Lid over eight live 80 A terminals of a rail-mounted meter, sealed by the installer. Datum: rail's middle, z from the meter's back.

- Case: deck at z 47, lower edge y -44, 144 wide; nose underside y -22.5.
- Hinge: ears with inner faces at x ±69.2, from y -27.8 upward. Pins at y -25.6, z 51.2 stand 2.6 inward, 2.4 high and 1.7 across flats. Behind each pin a ridge 1.7 wide stands 0.5 from the ear.
- Must click shut and at 90°, and not come off when shut.
- Seal lug: 8 x 2 at x 0, y -40, up to z 54, with a 2 mm hole at z 49.6.
- Sills on the deck's lower edge: 52 long at x ±33.7, up to z 50.8.
- Open, a 6 mm driver must reach screws at y -30.5, from x ±9.75 to ±56.25.
- Yearly need: 50,000.

Two springy arms do the hinging and the clicking, so the lid is one piece. It is injection moulded in PC V0, which bends repeatedly and resists fire over live terminals.

- **Arms:** 1.2 mm thick, freed from the front plate by slots. The ridge bites 0.3 mm, 5.9 mm from the root: 1.5 x 1.2 x 0.3 / 5.9² = 1.6 % strain.
- **Hinge holes:** 2.6 mm, with mouths of 1.4 mm facing the nose. Open, the mouths snap over the pins' 1.7 mm flats; shut, they meet the 2.4 mm side and hold.
- **Clicks:** the ridges lie in grooves when the lid is shut, and in the mouths at 90°.
- **Seal:** the lug passes an 8.8 x 3.6 mm slot in the floor of a pocket. The wire runs just above that floor and holds the lid down.
- **Driver:** two notches of 52.8 mm in the lower wall clear the screws when open, and the sills fill them when shut. The pocket's corners are chamfered too, but drivers on the middle screws only just pass.

The part in build123d (millimetres):

```python
"""Terminal cover."""

from build123d import *

WIDTH = 144
HEIGHT = 88
PLAY = 0.2
DRAFT, RIB_DRAFT = 1, 0.5
DECK = 47
SHOULDER = 54
COVER_T = 1.5
HINGE = (-25.6, 51.2)
HINGE_D = 2.4
HINGE_MOUTH = 1.4
CLICK = 0.3
EAR_X = 69.2
ARM_T, ARM_SLOT, ARM_ROOT, FLAP_SHOULDER = 1.2, 2.3, -31.8, -35.2
POCKET = (12, 9)
LUG_SLOT = (8.8, 3.6)
LUG_Y = -40
SILL_X = (-33.7, 33.7)
SILL_NOTCH = 52.8
SILL_Z = 50.8
CUT = Mode.SUBTRACT


def rise(sketch, height, draft=0, mode=Mode.ADD):
    """Extrudes a level sketch up or down, narrowing by the draft."""
    way, solids = Vector(0, 0, height), []
    for face in sketch.faces():
        solid = Solid.extrude(face, way)
        sides = [side for side in solid.faces() if abs(side.normal_at().Z) < 0.5]
        solids.append(solid.draft(sides, Plane(face.center(), z_dir=way), draft) if draft else solid)
    add(solids, mode=mode)


def pad(size, start, end, at=((0, 0),), r=0, draft=0, mode=Mode.ADD):
    """Rectangles (or circles, for one size) at the given places, extruded from one level to another; a negative draft widens them."""
    with BuildSketch(Plane.XY.offset(start)) as outline:
        with Locations(*at):
            if not isinstance(size, tuple):
                Circle(size / 2)
            elif r:
                RectangleRounded(*size, r)
            else:
                Rectangle(*size)
    rise(outline.sketch, end - start, draft, mode)


def strip(width, ys, start, end, xs=(0,), **options):
    """Pads that run from one y to another."""
    pad((width, abs(ys[1] - ys[0])), start, end, [(x, sum(ys) / 2) for x in xs], **options)


def row(middle, count, pitch):
    return [middle + (i - (count - 1) / 2) * pitch for i in range(count)]


def flap_outline():
    edge, low, arm = WIDTH / 2 - PLAY, PLAY - HEIGHT / 2, EAR_X - PLAY
    with BuildSketch() as outline:
        Polygon((0, low), (edge, low), (edge, FLAP_SHOULDER), (arm, ARM_ROOT), (arm, 0), (0, 0), align=None)
        mirror(about=Plane.YZ)
        fillet(outline.vertices().filter_by_position(Axis.Y, FLAP_SHOULDER, ARM_ROOT), 2)
    return outline.sketch


outline, low, arm = Pos(Z=DECK) * flap_outline(), PLAY - HEIGHT / 2, EAR_X - PLAY
back, knuckle = SHOULDER - COVER_T, SHOULDER - HINGE[1]
hollow = offset(outline, -ARM_T)
with BuildPart() as cover:
    rise(outline, SHOULDER - DECK, RIB_DRAFT)
    fillet(cover.edges().group_by(Axis.Z)[-1], 0.5)
    rise(hollow, back - DECK, RIB_DRAFT, CUT)
    with BuildSketch(Plane.YZ):  # knuckles with their holes, whose mouths face the nose
        Polygon((ARM_ROOT, DECK), (0, DECK), (0, SHOULDER), (HINGE[0], SHOULDER), (HINGE[0], HINGE[1] - knuckle), align=None)
        with Locations(HINGE):
            Circle(knuckle, mode=CUT)
            Circle(HINGE_D / 2 + 0.1)
            Rectangle(2 * knuckle, HINGE_MOUTH, align=(Align.MIN, Align.CENTER))
    extrude(amount=WIDTH, both=True, mode=CUT)
    # the ears' ridges lie in these grooves when the cover is shut, and in the mouths when it is open
    pad((2 * CLICK + 0.1, HINGE_MOUTH), DECK, HINGE[1], [(x, HINGE[0]) for x in (-arm, arm)], mode=CUT)
    # slots that let the arms spring over the ridges
    strip(ARM_SLOT, (ARM_ROOT, 0), back, SHOULDER, row(0, 2, 2 * (arm - ARM_T - 0.1) - ARM_SLOT), r=1.1, mode=CUT)
    pad((SILL_NOTCH, 4), DECK, SILL_Z + PLAY, [(x, low) for x in SILL_X], draft=DRAFT, mode=CUT)  # room for the driver when open
    # pocket round the sealing lug
    strip(POCKET[0] + 2 * ARM_T, (low + 0.5, low + POCKET[1] + COVER_T), back, DECK, draft=RIB_DRAFT)
    with Locations(*[Location((side * (POCKET[0] / 2 + ARM_T), low, DECK), (0, 45, 0)) for side in (-1, 1)]):
        Box(COVER_T, 3 * POCKET[1], COVER_T, mode=CUT)  # chamfers for the driver
    strip(POCKET[0], (low - 2, low + POCKET[1]), SHOULDER, DECK + COVER_T, r=0.8, draft=RIB_DRAFT, mode=CUT)
    pad(LUG_SLOT, DECK, back, [(0, LUG_Y + 0.4)], mode=CUT)

result = cover.part
```
